Job: close a filling neck of a 30 litre spray tank, by hand, with wet gloves, many times a day.

Datum: the neck's rim, z outward along its axis.

- Neck: 97 mm outside, 74 mm mouth. Its thread has 5 mm pitch and two turns, starting 18 mm below the rim; it is 100.6 mm over the crests, 2.5 mm wide at the foot and 1.7 mm at the crest.
- Gasket: a flat ring, 98.7 mm outside, 74 mm inside, 2 mm thick. It should stay in the cap and be squeezed by 0.3 mm.
- Vent valve: snaps into a 6 mm hole in a 3 mm wall, and must open into the mouth.
- Room: 125 mm across, 15 mm above the rim without the valve.
- Pesticide, fertiliser, sun, falls onto hard ground.
- 1,000 a year.

Polypropylene resists the chemicals and survives falls, so the cap is moulded. Sun makes plain polypropylene brittle, so the grade must be UV-stabilised, for instance with carbon black. An unscrewing core would be dear for 1,000 a year. The mould makes a plain bore instead, and the thread is chased afterwards on a lathe.

The bore is 98 mm, 0.5 mm clear of the neck on each side, and 0.7 mm smaller than the gasket, which therefore stays in. The groove is 3 mm wide and 1.8 mm deep, loose on the neck's thread so that grit doesn't jam it. A relief above it lets the tool run out, and a 45° lead-in at the foot helps the cap to start.

The top is 3 mm thick, as the valve needs, and 2.4 mm in the 46 mm recess at its middle. The valve's hole is 30 mm off the axis, inside the 37 mm radius of the mouth. Eighteen ribs bring the outside to 113 mm for wet gloves. The cap is 21 mm high.

The part in FreeCAD (millimetres):

```python
"""Tank cap."""

import math
import FreeCAD as App
import Part
from FreeCAD import Vector

DRAFT, CORE_DRAFT = 1, 0.55
NECK_OD = 97
NECK_PITCH, THREAD_H, THREAD_FOOT, CAP_BORE, CAP_GROOVE, CAP_RELIEF = 5, 1.8, -13, 98, 3, -5
CAP_D, CAP_H, CAP_WALL, CAP_RIBS, GASKET_T, GASKET_SQUEEZE, VENT_AT, VENT_D = 113, 21, 3, 18, 2, 0.3, 30, 6

Z = Vector(0, 0, 1)


def tan(degrees):
    return math.tan(math.radians(degrees))


def level(z):
    return Vector(0, 0, z)


def outline(points):
    return Part.makePolygon([Vector(*p) for p in points + points[:1]])


def pad(x0, x1, y0, y1, z):
    return outline([(x0, y0, z), (x1, y0, z), (x1, y1, z), (x0, y1, z)])


def around(shape, count, start=0):
    return [shape.rotated(Vector(), Z, start + 360 * k / count) for k in range(count)]


def thread_turns(section, start, turns):
    """Turns of the neck's helix, whose lower flank begins at the height start."""
    path = Part.Wire(Part.makeHelix(NECK_PITCH, NECK_PITCH, NECK_OD / 2).Edges)
    profile = outline([(x, 0, z) for x, z in section])
    turn = path.makePipeShell([profile], True, True).rotated(Vector(), Z, 90)
    return [turn.translated(level(start + NECK_PITCH * k)) for k in range(turns)]


CAP_SEAT = GASKET_T - GASKET_SQUEEZE
CAP_FOOT = CAP_SEAT + CAP_WALL - CAP_H
threaded = True

bore = CAP_BORE / 2
skirt, root = bore + 4.6, bore + THREAD_H

cap = Part.makeCone(skirt, skirt - CAP_H * tan(DRAFT), CAP_H, level(CAP_FOOT))
cap = cap.makeFillet(2, [e for e in cap.Edges if e.CenterOfMass.z > CAP_SEAT])

rib_h = CAP_H - 2.5
inset = rib_h * tan(DRAFT)
rib = Part.makeLoft([
    pad(skirt - 2, CAP_D / 2, -2, 2, CAP_FOOT),
    pad(skirt - 2 + inset, CAP_D / 2 - inset, -2 + inset, 2 - inset, CAP_FOOT + rib_h),
], True, True)
cap = cap.multiFuse(around(rib, CAP_RIBS)).removeSplitter()

cap = cap.cut(Part.makeCone(bore + CAP_H * tan(CORE_DRAFT), bore, CAP_H, level(CAP_SEAT - CAP_H)))
cap = cap.cut(Part.makeCone(root + 0.2, root + 0.2 - 2.2 * tan(45), 2.2, level(CAP_FOOT)))  # lead-in
cap = cap.cut(Part.makeCone(23 - 0.6 * tan(30), 23, 0.6, level(CAP_SEAT + CAP_WALL - 0.6)))
cap = cap.cut(Part.makeCylinder(VENT_D / 2, CAP_H, Vector(0, VENT_AT, 0)))

if threaded:
    turns = thread_turns([(bore - 1, 0), (root, 0), (root, CAP_GROOVE), (bore - 1, CAP_GROOVE)], THREAD_FOOT - 2 * NECK_PITCH, 4)
    below = Part.makeBox(2 * CAP_D, 2 * CAP_D, 40, Vector(-CAP_D, -CAP_D, CAP_RELIEF + 1 - 40))
    cap = cap.cut(turns[0].multiFuse(turns[1:]).common(below))
    cap = cap.cut(Part.makeCylinder(root + 0.05, -CAP_RELIEF, level(CAP_RELIEF)))

result = cap
Part.show(result)
```
